- Carries one guide roller of a lifting frame, and a plastic pad that takes side thrust.
- Datum: the steel face on which the stub stands (z = 0). It has a 25 mm hole, at least 5.5 mm deep.
- Roller: bore 40, outside 77.7, width 23. It runs in a channel whose flanges begin at z = 5 and whose web is at z = 39.
- Pad: 30 mm in diameter and 3.2 thick, with a shank 16 in diameter and 8 long. A 0.5 mm shim lies under it, and 0.3 mm of play is wanted at the web.
- Load: 15 kN across the roller.
- The roller's position is set by a jig at assembly, to within the channel's 1.3 mm of play, so the hole must not dictate it.
- Rollers and pads must be replaceable in the field.
- 480 a year.

The stub is turned in S355, because it is welded on.

Lengths follow from the channel. The web is at 39; pad, shim and play take 4 mm, so the stub ends at 35. A collar 7 mm high holds the roller 2 mm inside the flanges.

The collar is 48 mm in diameter, which gives the roller's inner ring a shoulder and the weld a 150 mm run. 15 kN at 18.5 mm bends its foot at 26 MPa, and the 40 mm seat at 27 MPa.

The pilot is only 23.5 mm in the 25 mm hole, and 4 mm long. It drops the stub roughly in place, and the jig then moves it against the right flange before welding.

The seat is 0.01 mm over 40 for a light press fit. A circlip groove behind the roller keeps it on. A 16 mm hole, 10 mm deep, in the end takes the pad's shank, so pad and shim change without touching the roller.

CAD program (CadQuery, mm):

```python
"""Roller stub. reach lengthens the collar."""

import cadquery as cq

ROLLER_W = 23
ROLLER_BORE = 40
STUB_COLLAR_D, STUB_COLLAR, STUB_L, STUB_PILOT_D, STUB_PILOT, STUB_PLAY = 48, 7, 35, 25, 4, 1.5
THRUST_SHANK_D = 16
THRUST_SHANK = 8
CLIP = {20: (19, 1.2, 2.6, 4, 4, 2, 3.6), 35: (33, 1.5, 3.9, 5.6, 5, 2.5, 5), 40: (37.5, 1.75, 4.4, 6, 5, 2.5, 5.6)}  # DIN 471: groove, thickness, width, lug height and width, hole, gap
SEAT_FIT = 0.01  # k6 under a bearing's inner ring


def section_of(points):
    """Half section of a round piece, from (diameter, z) pairs."""
    return cq.Workplane("XZ").polyline([(d / 2, z) for d, z in points]).close()


def clip_groove(size, z, shaft):
    """The corners of a DIN 471 groove that begins at z."""
    groove, thickness = CLIP[size][:2]
    return [(shaft, z), (groove, z), (groove, z + thickness + 0.1), (shaft, z + thickness + 0.1)]


reach = 0

seat, pilot, collar, end = ROLLER_BORE + SEAT_FIT, STUB_PILOT_D - STUB_PLAY, STUB_COLLAR + reach, STUB_L + reach
stub = section_of([(0, -STUB_PILOT), (pilot - 1, -STUB_PILOT), (pilot, 0.5 - STUB_PILOT), (pilot, 0), (STUB_COLLAR_D, 0), (STUB_COLLAR_D, collar), (seat, collar),
                   *clip_groove(ROLLER_BORE, collar + ROLLER_W, seat), (seat, end - 1), (seat - 2, end), (THRUST_SHANK_D, end),
                   (THRUST_SHANK_D, end - THRUST_SHANK - 2), (0, end - THRUST_SHANK - 2)]).revolve(360, (0, 0), (0, 1))

result = stub
```
